A small gearmotor turns a crawler's camera head through a pinion that slides on its shaft, and the shaft should carry torque only. This part takes the pinion's side load. It sits in a plate 7 mm thick, in a 7.5 mm hole. From the back, the motor's 5.95 mm pilot enters by 1.5 mm; from the front, the pinion's steel hub, 5.95 mm across, reaches 5.3 mm in. When the head's clutch slips, the teeth push sideways with 96 N, centred 3 mm in front of the plate, at 15 rpm. The space is dry and gets grease once, at assembly. One per machine, 120 a year.

A ball bearing doesn't fit between a 6 mm hub and a 7.5 mm hole, so this is a plain bush. Phosphor bronze runs well against a steel hub at 15 rpm with one filling of grease, and turns easily from bar.

It is as long as the plate is thick, 7 mm. One straight 6 mm bore then takes the hub from the front and the motor's pilot from the back, which lines the two up without a second fit. Spread evenly over the hub's 6 × 5.3 mm, the load would be 3 MPa. But it hangs 3 mm in front of the plate, 5.65 mm from the middle of that length, and the bush alone keeps the pinion straight. So the front edge sees about 3 × (1 + 6 × 5.65 / 5.3) = 22 MPa, somewhat more with the chamfers, and the hub's rear end presses on the opposite side with about 16 MPa. At 15 rpm the hub slides at only 5 mm/s, and greased phosphor bronze bears that.

The outside is 7.53 mm, a press of 0.03 that needs no flange or glue. With a wall of only 0.75 mm, the bore can close by about as much, and 0.02 mm of play remains for the hub. Small chamfers at both ends start the press and lead the hub in.

CAD program (build123d, mm):

```python
"""Pinion bush. Its bore also takes the motor's pilot."""

from build123d import *

ROLL_PLATE_T = 7
ROLL_PINION_HUB_D = 6
PINION_BUSH_D = 7.5


def half_section(*corners):
    """A turned piece's section from its corners: (diameter, z), with a third number for a chamfer or, negative, a radius."""
    with BuildSketch(Plane.XZ) as section:
        Polygon(*[(d / 2, z) for d, z, *_ in corners], align=None)
        for d, z, *edge in corners:
            if edge:
                corner = section.vertices().sort_by_distance((d / 2, z, 0))[0]
                chamfer(corner, edge[0]) if edge[0] > 0 else fillet(corner, -edge[0])
    return section.sketch


bore = ROLL_PINION_HUB_D
outside = PINION_BUSH_D + 0.03
length = ROLL_PLATE_T
edge = 0.2

with BuildPart() as ring:
    revolve(half_section((bore, 0, edge), (outside, 0, edge), (outside, length, edge), (bore, length, edge)), Axis.Z)

result = ring.part
```
